This gear turns the input of the reducer that swings a robot about its vertical axis.

- It meshes with a motor pinion of 26 teeth, module 2.5, pressure angle 20°, at 155 mm between centres.
- It sits on the end of the reducer's hollow input: 100 mm outside, 64 mm bore, six M8 threads on an 82 mm circle.
- A fixed sleeve, 60 mm outside, carries cables through the 64 mm bore. The wheel turns round it, so the bore must not be narrowed.
- Peak torque 130 N m in both directions; 1,050 rpm at full speed.
- Play in this mesh shows at the robot's hand, so it must be small.
- It runs in oil.
- We need 800 a year, and have no gear grinder of our own.

The centre distance and the pinion fix 98 teeth: 2.5 × (26 + 98) / 2 = 155 mm. Tooth strength isn't the problem. The force is 130 / 0.1225 = 1,060 N, and over a 22 mm face that bends a tooth to about 43 MPa.

Play and running at speed matter more. The wheel is turned, hobbed from 16MnCr5 and case-hardened. Hardening distorts the recess that centres it as well as the teeth, so the recess is left undersize, and it and its floor are finish-turned afterwards, to 100 mm H7. The flanks are then ground true to the recess by an outside shop.

A 2 mm deep recess fits over the 100 mm shaft end and centres the wheel. Six M8 screws clamp it by friction, so there is no key to work loose as the drive reverses. The bore stays at 64 mm, which clears the cables' sleeve by 2 mm all round. Inside the rim the metal is cut down to a 12 mm web, which saves weight and inertia and sinks the screw heads. About 9 mm of rim remains under the teeth.

CAD program (FreeCAD, mm):

```python
"""Axis 1 wheel."""

import math
import FreeCAD as App
import Part
from FreeCAD import Vector

CLEAR = {8: 9}


def polar(radius, angle, z=0):
    return Vector(radius * math.cos(math.radians(angle)), radius * math.sin(math.radians(angle)), z)


def circle_of(pcd, count, start=0, z=0):
    return [polar(pcd / 2, start + 360 * k / count, z) for k in range(count)]


REDUCER_1_SHAFT = 100
CENTRE_BORE = 64  # of reducer 1's input
MODULE, TEETH, WIDTH = 2.5, 98, 22
BACKLASH = 0.02  # of the module, on each gear, once its flanks are ground


def flank():
    """Radius and half the tooth's angle along a 20 degree involute, from root to tip."""
    pitch, pressure = MODULE * TEETH / 2, math.radians(20)
    base, root, tip = pitch * math.cos(pressure), pitch - 1.25 * MODULE, pitch + MODULE
    at_base = (math.pi / 2 - BACKLASH) / TEETH + math.tan(pressure) - pressure
    radii = [root + (tip - root) * k / 6 for k in range(7)]
    rolls = [math.acos(min(base / r, 1)) for r in radii]
    return [(r, math.degrees(at_base - math.tan(a) + a)) for r, a in zip(radii, rolls)]


def spline(points):
    curve = Part.BSplineCurve()
    curve.interpolate(points)
    return curve.toShape()


def toothed_outline():
    """The gear's outline; one tooth points along x."""
    side, step, edges = flank(), 360 / TEETH, []
    for k in range(TEETH):
        rising = [polar(r, k * step - a) for r, a in side]
        falling = [polar(r, k * step + a) for r, a in side[::-1]]
        following = polar(side[0][0], (k + 1) * step - side[0][1])
        edges += [spline(rising), Part.LineSegment(rising[-1], falling[0]).toShape(),
                  spline(falling), Part.LineSegment(falling[-1], following).toShape()]
    return Part.Wire(edges)


tip_radius = MODULE * (TEETH / 2 + 1)
bore_radius = CENTRE_BORE / 2
shaft_radius = REDUCER_1_SHAFT / 2
chamfer = 0.4

WHEEL_1_WEB = 12
# radius, height: the rim, then the hub's corners from the upper face round to the lower
WHEEL_1_PROFILE = [
    (tip_radius + 1, 0),
    (tip_radius + 1, WIDTH),
    (110, WIDTH),
    (104, WHEEL_1_WEB),
    (bore_radius + chamfer, WHEEL_1_WEB),
    (bore_radius, WHEEL_1_WEB - chamfer),
    (bore_radius, 2 + chamfer),
    (bore_radius + chamfer, 2),
    (shaft_radius, 2),
    (shaft_radius, chamfer),
    (shaft_radius + chamfer, 0),
]

points = [Vector(r, 0, z) for r, z in WHEEL_1_PROFILE]
blank = Part.Face(Part.makePolygon(points + points[:1])).revolve(Vector(0, 0, 0), Vector(0, 0, 1), 360)

CENTRE_SCREWS = circle_of(82, 6, z=1)
holes = [Part.makeCylinder(CLEAR[8] / 2, WHEEL_1_WEB - 0.5, p) for p in CENTRE_SCREWS]
blank = blank.cut(holes)

teeth = Part.Face(toothed_outline()).extrude(Vector(0, 0, WIDTH))
wheel = blank.common(teeth)

result = wheel
Part.show(result)
```
